Design the fixed fin of a 65 g radio-controlled glider. It keeps the aircraft pointing into the airflow and ties the tailplane to the boom.

Heights are from the belly line, y from the nose.

- It stands on the tailplane's flat land, 5.2 mm thick, which runs from y 331 to 385 and slopes 3° nose down; at y 347 the land's top is 49 mm high.
- A slot, 18.3 x 5.3 mm at its blind end and opening upward at 2° a side, is centred at y 347. It goes down through the tailplane into the boom and ends at height 40.2 mm.
- The fin's foot must complete the boom's rounded back, which falls from about 56 to 53.5 mm high there, while the boom narrows from about 20 to 9 mm wide. In front the foot meets the boom's back at y 331, on a face that leans 2° forward as it rises.
- The top may reach 130 mm.
- Side load in flight is 0.1 N. After a bad landing the aircraft may rest on it upside down.
- Yearly quantity: 100,000.

Resting upside down on its fin, the aircraft bends it, and the fin should spring back. I mould it solid in EPP beads at 60 g/l, with the mould parted on the centre plane.

The top reaches 112.5 mm, about 57 mm above the boom. The blade is about 4.5 mm thick at mid-height and 3.5 mm at the tip, with a 3 mm trailing edge that beads can fill. At its root it thickens to about 7 mm and runs into a foot shaped as the boom's back, so the joint lies on the flat land and not along a thin edge.

The tenon below the foot is 18 x 5 mm at its end and widens upward at 2°. It passes through the 5.2 mm land and goes about 3.2 mm into the boom. This locates fin and tailplane in one move and adds glued area against side load. A gap of 0.3 mm under its end lets the foot seat first.

The part in FreeCAD (millimetres):

```python
"""Fin."""

import math
import FreeCAD as App
import Part
from FreeCAD import Vector

LENGTH = 385
FOAM_DRAFT = 2
FOAM_EDGE = 3  # trailing edges, the thinnest that beads fill
BODY = [(0, 1, 16.5, 18.5), (0.5, 2.5, 14, 21), (5, 6, 10, 25.5), (16, 11, 6, 31.5), (34, 16, 2.5, 38.5),
        (58, 19, -0.3, 46), (85, 19.5, 0, 52.5), (115, 19, 2, 57), (152, 18, 6, 58), (194, 16.5, 15, 56),
        (240, 14, 24, 55.5), (288, 12, 30.5, 56), (331, 10, 34, 56), (362, 7, 36.5, 55), (LENGTH, 4.5, 39.5, 53.5)]
FULLNESS = 2.2  # of the sections; 2 is an ellipse
SHARES = (0.01, 0.04, 0.1, 0.2, 0.33, 0.5, 0.7, 0.88, 1)
TAPERED = (0.24, 0.41, 0.49, 0.5, 0.5, 0.48, 0.43, 0.38, 0.34)
TAIL_SEAM = 331
TAIL_Z = 47
TAIL_LAND = 5.2
TAIL_ANGLE = 3  # nose down, about the middle of its chord; it trims the flying speed
FIN = [(51.5, 331.5, 384.5, 10), (54, 331.5, 384, 7), (58, 333, 383.5, 5), (69.5, 338, 381.5, 4.5), (84, 342, 380.5, 4.5),
       (96.5, 346, 380.5, 4), (105.5, 349.5, 382.5, 4), (109.5, 351, 384, 4), (112.5, 377, LENGTH, 3.5)]
TENON_Y, TENON_Z, TENON_LENGTH, TENON_WIDTH = 347, 40.5, 18, 5
TAIL_MIDDLE = (TAIL_SEAM + LENGTH) / 2


def fair(rows, steps=3):
    """Stations on the cubic B-splines that the rows guide, so many to a row."""
    beyond = lambda a, b: [2 * u - v for u, v in zip(a, b)]
    guide = [beyond(*rows[:2]), *rows, beyond(*rows[:-3:-1])]
    stations = []
    for k in range(len(rows) - 1):
        for t in (i / steps for i in range(steps)):
            weights = ((1 - t) ** 3, 3 * t ** 3 - 6 * t * t + 4, 3 * t * (1 + t - t * t) + 1, t ** 3)
            stations.append([sum(w * v for w, v in zip(weights, column)) / 6 for column in zip(*guide[k:k + 4])])
    return [*stations, rows[-1]]


def oval(y, half, belly, back):
    """A section of the fuselage."""
    full = lambda v: math.copysign(abs(round(v, 9)) ** (2 / FULLNESS), v)
    turns = [k * math.tau / 16 for k in range(16)]
    points = [Vector(half * full(math.sin(t)), y, (back + belly - (back - belly) * full(math.cos(t))) / 2) for t in turns]
    spline = Part.BSplineCurve()
    spline.interpolate(Points=points, PeriodicFlag=True, Parameters=[float(k) for k in range(17)])
    return Part.Wire([spline.toShape()])


def aerofoil(nose, tail, up, thick, halves, edge):
    """A section from nose to tail, with a round trailing edge of that thickness."""
    heel = tail - (tail - nose).normalize() * (edge / 2)
    blunt = edge / 2 - halves[-1] * thick
    contour = lambda side: [nose + (heel - nose) * share + up * (side * (half * thick + blunt * share ** 3))
                            for share, half in zip(SHARES, halves)]
    upper, lower, steps = contour(1), contour(-1), [math.sqrt(share) for share in SHARES]
    spline = Part.BSplineCurve()
    spline.interpolate(Points=[*upper[::-1], nose, *lower], Parameters=[*(-s for s in steps[::-1]), 0.0, *steps])
    return Part.Wire([spline.toShape(), Part.Arc(lower[-1], tail, upper[-1]).toShape()])


def rounded_rectangle(centre, width, length, corner):
    """A level outline with round corners."""
    x, y = width / 2 - corner, length / 2 - corner
    arcs = []
    for k, (i, j) in enumerate(((1, 1), (-1, 1), (-1, -1), (1, -1))):
        circle = Part.Circle(centre + Vector(i * x, j * y, 0), Vector(0, 0, 1), corner)
        arcs.append(Part.ArcOfCircle(circle, k * math.pi / 2, (k + 1) * math.pi / 2))
    edges = []
    for k in range(4):
        edges.append(arcs[k].toShape())
        edges.append(Part.LineSegment(arcs[k].EndPoint, arcs[(k + 1) % 4].StartPoint).toShape())
    return Part.Wire(edges)


def pocket(centre, width, length, corner, depth, draft=FOAM_DRAFT):
    """A block with round corners that has these sizes at its centre's level; a positive draft narrows it away from there."""
    grow = -depth * math.tan(math.radians(draft))
    near = rounded_rectangle(centre, width, length, corner)
    far = rounded_rectangle(centre + Vector(0, 0, depth), width + 2 * grow, length + 2 * grow, corner + grow)
    return Part.makeLoft([near, far], True, True)


def skin():
    """The fuselage's whole outside, from which the fin's foot is cut."""
    return Part.makeLoft([oval(*station) for station in fair(BODY)], True, False, False, 8)


def tail_height(y, rise=0):
    """The tailplane's chord, or a line that much above it."""
    return TAIL_Z + rise + (y - TAIL_MIDDLE) * math.tan(math.radians(TAIL_ANGLE))


def tail_block(floor, top=30, reach=25):
    """The boom's end between two heights above the tailplane's chord, drawn out past both flanks."""
    seam = lambda rise: TAIL_SEAM - rise * math.tan(math.radians(FOAM_DRAFT))
    corners = ((seam(floor), floor), (LENGTH + 5, floor), (LENGTH + 5, top), (seam(top), top))
    points = [Vector(-reach, y, tail_height(y, rise)) for y, rise in corners]
    return Part.Face(Part.makePolygon([*points, points[0]])).extrude(Vector(2 * reach, 0, 0))


def fin_tenon(top=TAIL_Z + TAIL_LAND):
    return pocket(Vector(0, TENON_Y, TENON_Z), TENON_WIDTH, TENON_LENGTH, 2, top - TENON_Z, -FOAM_DRAFT)


def boom_slice(floor, top=30):
    return tail_block(floor, top).common(skin())


blade = Part.makeLoft([aerofoil(Vector(0, y0, z), Vector(0, y1, z), Vector(1, 0, 0), thick, TAPERED, FOAM_EDGE)
                       for z, y0, y1, thick in fair(FIN, 6)], True, False, False, 8)
fin = boom_slice(TAIL_LAND / 2).fuse(blade).removeSplitter()
fin = fin.fuse(fin_tenon(top=FIN[0][0] - 1)).removeSplitter()

result = fin
Part.show(result)
```
